In a motor's holding brake this disc turns with the shaft until springs clamp it with 145 N between a fixed plate and an armature; it must then hold 1.27 N·m. Take z = 0 at the fixed plate's rubbing face: the plate is 2 mm thick with a 31 mm bore, the armature's face lies at z = 3, and three spacers 5 mm across stand on a 44 mm circle. The disc slides freely on a steel hub, 20 mm square with 3 mm corner radii, that spans z = −4.85 to 2.15. It runs dry, and 40,000 are needed a year.

Torque comes from friction and radius. The disc is 38 mm across, which leaves 0.5 mm to the spacers. The rear face is relieved by 0.5 mm inside about 31 mm, so both faces rub on the same outer ring, at a mean radius of 17.25 mm. A fibre-filled phenolic lining with a friction of 0.4 then gives 2 × 0.4 × 145 × 0.01725 = 2.0 N·m.

The hub ends at z = 2.15, so a plain disc would have little of it to grip. A boss of 29.5 mm reaches 3 mm forward through the plate's bore and lengthens the square to 5.15 mm of overlap, lead-in included. The square has 0.12 mm of play for sliding and a 0.6 mm lead-in.

The compound is hot-pressed to shape, with 1° of draft on the rim and on the square behind z = 0. The boss and the square within it are straight; over only 3 mm, ejectors push them out of the mould. The rear is pressed with 0.3 mm to spare and then faced to 3 mm, because thickness sets the brake's gap.

CAD program (CadQuery, mm):

```python
"""Friction disc."""

import math
import cadquery as cq

LINING_T = 3
LINING_STOCK = 0.3  # lining, armature and spacers are cut to 0.01 or 0.02, so that the gap holds 0.11 to 0.19
PLATE_BORE = 31
LINING_D = 38
LINING_BOSS = (29.5, 3)
LINING_RELIEF = 0.5
HUB_SQUARE = 20
HUB_R = 3
HUB_PLAY = 0.12
HUB_LEAD_IN = 0.6
PLASTIC_DRAFT = 1


def slope(length, angle):
    return length * math.tan(math.radians(angle))


def lining():
    """z = 0 rubs on the fixed plate; the boss lengthens the square that rides on the hub. The rear face is relieved, so that both rub near the rim only."""
    disc = (
        cq.Workplane("XZ")
        .polyline([
            (0, -LINING_BOSS[1]),
            (LINING_BOSS[0] / 2, -LINING_BOSS[1]),
            (LINING_BOSS[0] / 2, 0),
            (LINING_D / 2, 0),
            (LINING_D / 2 - slope(LINING_T, PLASTIC_DRAFT), LINING_T),
            (PLATE_BORE / 2 - slope(LINING_STOCK, 15), LINING_T),
            (PLATE_BORE / 2 - slope(LINING_STOCK + LINING_RELIEF, 15), LINING_T - LINING_RELIEF),
            (0, LINING_T - LINING_RELIEF),
        ])
        .close()
        .revolve(360, (0, 0), (0, 1))
    )
    square = cq.Sketch().rect(HUB_SQUARE + HUB_PLAY, HUB_SQUARE + HUB_PLAY).vertices().fillet(HUB_R)
    return (
        disc
        .cut(cq.Workplane("XY").placeSketch(square).extrude(-LINING_BOSS[1]))
        .cut(cq.Workplane("XY").placeSketch(square).extrude(LINING_T + LINING_STOCK, taper=-PLASTIC_DRAFT))
        # the edges of the square are all shorter than the rim of the boss
        .faces("<Z").edges().filter(lambda e: e.Length() < HUB_SQUARE)
        .chamfer(HUB_LEAD_IN)
    )


result = lining()
```
